A drone's battery box hangs from its deck at eight points, and this part forms each of the four corners, spanning 108 mm from the top of the 3 mm box floor to the underside of the 3 mm deck. An M3 x 10 screw comes down through the deck and an M3 stud 8 mm long comes up through the floor, both on the part's axis, and an upright end panel 2 mm thick, whose inner face is 3 mm from that axis, is fixed by M3 screws 8 mm long at 19 and 90 mm above the floor. A side panel's face is 4.5 mm from the axis; a hard landing pulls on all eight points with 200 N together, spray can enter, and 600 are needed a year.

The end panel needs a flat to lie on, so this is a square post rather than a round one. With the panel 3 mm from the axis, a 6 mm square bar touches it and stays 1.5 mm clear of the side panel.

It is aluminium 6061-T6 bar, sawn to 108 mm and drilled in a jig, then tumbled and anodised. No milling is needed.

Each end has an M3 thread 9 mm deep. The deck screw enters 7 mm and the floor's stud 5 mm. Two cross holes, also for M3, go right through at 19 and 90 mm. The panel's screws pass 2 mm of panel and fill the 6 mm of thread without standing out behind. The end drillings stop 6 mm or more short of the cross holes.

Shared evenly, a landing pulls with 25 N. At a cross hole 18 mm² is left, so the stress is only 1.4 MPa.

CAD program (OpenSCAD, mm):

```openscad
// Corner post.

$fn = 96;

PITCH = 0.5;
PLATE_Z = 332;
SPACER_TAP = 9;
FLOOR_Z = 221;
FLOOR_T = 3;
TRAY_Z = FLOOR_Z + FLOOR_T;
BOX_H = PLATE_Z - TRAY_Z;
CORNER_W = 6;
PANEL_SCREW_Z = [243, 314];
eps = 0.01;

module blind(d, depth) {
    translate([0, 0, -depth])
        cylinder(d = d, h = depth + eps);
}

// A blind thread, drilled three pitches deeper.
module tapped(d, depth) {
    blind(d, depth);
    blind(d - PITCH, depth + 3 * PITCH);
}

CORNER_SCREW_Z = [for (z = PANEL_SCREW_Z) z - TRAY_Z];

difference() {
    translate([-CORNER_W / 2, -CORNER_W / 2, 0])
        cube([CORNER_W, CORNER_W, BOX_H]);

    translate([0, 0, BOX_H])
        tapped(3, SPACER_TAP);
    rotate([180, 0, 0])
        tapped(3, SPACER_TAP);

    for (z = CORNER_SCREW_Z)
        translate([0, 0, z])
            rotate([90, 0, 0])
                cylinder(d = 3, h = CORNER_W + 2 * eps, center = true);
}
```
